Each column line of a synthesizer must be sent either to a yield monitor or to waste. This part carries the liquid side of five two-way switches: three for columns, one spare, and one for purge gas and waste. Datum: middle of the sealing face, mm; size of the neighbours, 195 x 23.

- Fifteen tube ferrules press on the outer face with about 16 MPa, at x −81.2 to 81.2 in steps of 11.6. In each group of three the middle one is at y −1 and the others at y −3.5.
- The middle port must always be open to its group. The outer two open only on command.
- A film lies on the sealing face. Behind it, air pockets 5 across sit at each outer port's x, at y −2.25.
- M3 screws: y ±7.5, x −87 to 87 in steps of 11.6; (±93.3, −4.5).
- Air 0.4 MPa; solvents, acids and iodine up to 0.09 MPa.
- Little held volume. 80 a year.

One straight channel per group does the job. It runs along y −1, from one outer port's position to the other's, and the middle port opens straight into it. The outer ports end 2.5 mm to the side. With a 1 mm channel and 0.75 mm ports, 1.6 mm of flat face remains between them, and there the film seals.

Each channel is 0.8 mm deep and holds 19 µl. About half of that stands still while only one outlet is in use, so the rinse has to open both.

Neighbouring channels end 10.6 mm apart, with clamped film between them, so groups don't mix.

The material is glass-filled PPS: it stands the reagents and doesn't creep under the ferrules. Channels, ports and 3.4 mm screw holes are milled in one set-up in a 4 mm plate. The sealing face is lapped last, since any scratch across the flat would leak.

The model, in CadQuery:

```python
"""Upper channel block."""

import cadquery as cq

CLEAR_M3 = 3.4
PORT_PITCH = 11.6
FINE_BORE = 0.75
CHANNEL_T = 4
CHANNEL_W, CHANNEL_DEEP, WEIR_SPAN = 1, 0.8, 2.5
UPPER = (195, 23)
UPPER_COUNT = 15
UPPER_COMMON, UPPER_CLAMP_ROW, UPPER_CLAMP_END = -1, 7.5, (93.3, -4.5)
UPPER_PORTS = [((k - (UPPER_COUNT - 1) / 2) * PORT_PITCH, UPPER_COMMON - WEIR_SPAN * (k % 3 != 1)) for k in range(UPPER_COUNT)]
UPPER_GROUPS = UPPER_PORTS[1::3]
UPPER_CLAMPS = [((k - UPPER_COUNT / 2) * PORT_PITCH, side * UPPER_CLAMP_ROW) for side in (-1, 1) for k in range(UPPER_COUNT + 1)]
UPPER_CLAMPS += [(side * UPPER_CLAMP_END[0], UPPER_CLAMP_END[1]) for side in (-1, 1)]

block = (
    cq.Workplane("XY")
    .rect(*UPPER)
    .pushPoints(UPPER_PORTS)
    .circle(FINE_BORE / 2)
    .pushPoints(UPPER_CLAMPS)
    .circle(CLEAR_M3 / 2)
    .extrude(CHANNEL_T)
)

channels = (
    cq.Workplane("XY")
    .pushPoints(UPPER_GROUPS)
    .slot2D(2 * PORT_PITCH + CHANNEL_W, CHANNEL_W)
    .extrude(CHANNEL_DEEP)
)

result = block.cut(channels)
```
